On the shaft of a micro hobby servo's motor sits the first driver of the gear train, turning at up to 26,000 rpm and passing 0.85 mN m at stall, in grease and damp air. Measured from the motor's front face, the 1.0 mm shaft ends at 3.1 mm, has six knurl ribs 0.02 mm high between 1.2 and 2.8 mm, and leaves a bush 0.7 mm high; the mating nylon wheel has 48 teeth of module 0.2 at 25° pressure angle, a 9.5 mm tip diameter and a face from 1.45 to 2.15 mm, on an axis 5.55 mm away. Another wheel passes overhead at 3.95 mm, the ratio is to be 5.33:1, and production takes 2,000,000 a year.

A ratio of 5.33 against 48 teeth fixes 9 teeth. The tooth load is small: 0.85 mN m at a pitch radius of 0.88 mm is about 1 N. The difficulty is the material left under the teeth, so the profile is shifted outward by 0.8 module to a tip diameter of 2.39 mm. This also avoids undercut and leaves a rim of 0.23 mm around the bore.

PA6 fills such fine teeth in an injection mould. It swells in damp air, so the mesh has 0.06 mm of backlash and slightly deeper roots.

The 0.99 mm bore presses onto the shaft and its knurl. The pinion is 2.1 mm long, three times the wheel's face, because it has to cover the whole knurl for grip. The tooth ends are chamfered at the top so that the wheel slides into mesh from above.

The part in OpenSCAD (millimetres):

```openscad
// Motor pinion. Its lower end is at z = 0, 1.05 mm from the motor's front face, and +Z points away from the motor.

$fn = 96;

LEAD_IN = 0.3;
STAGES = [[0.2, 9, 48], [0.25, 9, 39], [0.3, 9, 31], [0.4, 7, 23]];  // module, pinion teeth, wheel teeth
PRESSURE_ANGLE = 25;
PINION_SHIFTS = [0.8, 0.9, 0.35, 0.2];  // in modules
// in modules; the bearings' play adds 0.1 or more to the backlash
TIP_CLEARANCE = 0.2;
BACKLASH = [0.3, 0.2, 0.05, 0.05];
SWELL = [0.04, 0.04, 0, 0];  // how far a pair grows together in room air
PINION_TIP_D = [2.39, 3.04, 3.48, 3.72];
WHEEL_TIP_D = [9.5, 9.76, 9.44, 9.5];
// under the standard 5.7 and 6, so that the wheels clear the walls
MOTOR_TO_PIN = 5.55;
PIN_TO_OUTPUT = 5.9;
CENTRES = [MOTOR_TO_PIN, PIN_TO_OUTPUT, PIN_TO_OUTPUT, PIN_TO_OUTPUT];
PINION_H = 2.1;
SHAFT_D = 1;
PINION_PRESS = 0.01;

FLANK_STEPS = 16;
TIP_STEPS = 4;
ROOT_STEPS = 16;
DEG = 180 / PI;  // degrees in a radian
EPS = 0.01;

function polar(r, angle) = r * [cos(angle), sin(angle)];

function involute(angle) = tan(angle) * DEG - angle;

function bezier(p, t) =
    pow(1 - t, 3) * p[0] + 3 * t * pow(1 - t, 2) * p[1] + 3 * t * t * (1 - t) * p[2] + pow(t, 3) * p[3];

// Outline of a spur gear with a tooth on +X. Where the mate's tips leave the flank, it runs on smoothly into a round root.
module involute_gear(stage, teeth, shift, tip_r, mate_teeth, mate_tip_r) {
    mod = STAGES[stage][0];
    centres = CENTRES[stage] - SWELL[stage];
    alpha = PRESSURE_ANGLE;
    base_r = mod * teeth / 2 * cos(alpha);
    mate_base_r = mod * mate_teeth / 2 * cos(alpha);
    line_of_action = sqrt(pow(centres, 2) - pow(base_r + mate_base_r, 2));
    foot_r = norm([base_r, max(0, line_of_action - sqrt(pow(mate_tip_r, 2) - pow(mate_base_r, 2)))]);
    root_r = centres - mate_tip_r - mod * TIP_CLEARANCE;
    half_at_base = (90 + (2 * shift * tan(alpha) - BACKLASH[stage] / 2) * DEG) / teeth + involute(alpha);
    flank = [
        for (k = [0 : FLANK_STEPS])
            let (r = foot_r + (tip_r - foot_r) * pow(k / FLANK_STEPS, 1.5))
            [r, half_at_base - involute(acos(base_r / r))]
    ];
    step = 360 / teeth;
    tip_half = flank[FLANK_STEPS][1];
    gap_half = step / 2 - flank[0][1];
    foot = polar(foot_r, gap_half);
    lean = acos(base_r / foot_r) + gap_half;
    pull = foot - [1, tan(lean)] * (foot[0] - root_r) * 4 / 3;
    root = [
        for (end = [[foot, -1], [pull, -1], [pull, 1], [foot, 1]])
            [norm(end[0]), end[1] * atan2(end[0][1], end[0][0])]
    ];

    polygon([
        for (tooth = [0 : teeth - 1])
            let (
                middle = tooth * step,
                curve = [for (p = root) polar(p[0], middle + step / 2 + p[1])]
            )
            each concat(
                [for (p = flank) polar(p[0], middle - p[1])],
                [for (k = [1 : TIP_STEPS - 1]) polar(tip_r, middle + tip_half * (2 * k / TIP_STEPS - 1))],
                [for (k = [FLANK_STEPS : -1 : 0]) polar(flank[k][0], middle + flank[k][1])],
                [for (k = [1 : ROOT_STEPS - 1]) bezier(curve, k / ROOT_STEPS)]
            )
    ]);
}

module pinion_outline(stage) {
    involute_gear(stage, STAGES[stage][1], PINION_SHIFTS[stage], PINION_TIP_D[stage] / 2,
                  STAGES[stage][2], WHEEL_TIP_D[stage] / 2);
}

// A pinion whose teeth are chamfered at the top, where its wheel slides into mesh.
module pinion_teeth(stage, height) {
    top_r = PINION_TIP_D[stage] / 2 - LEAD_IN;
    intersection() {
        linear_extrude(height) pinion_outline(stage);
        cylinder(h = height, r1 = top_r + height, r2 = top_r);
    }
}

difference() {
    pinion_teeth(0, PINION_H);
    translate([0, 0, -EPS]) cylinder(h = PINION_H + 2 * EPS, d = SHAFT_D - PINION_PRESS);
}
```
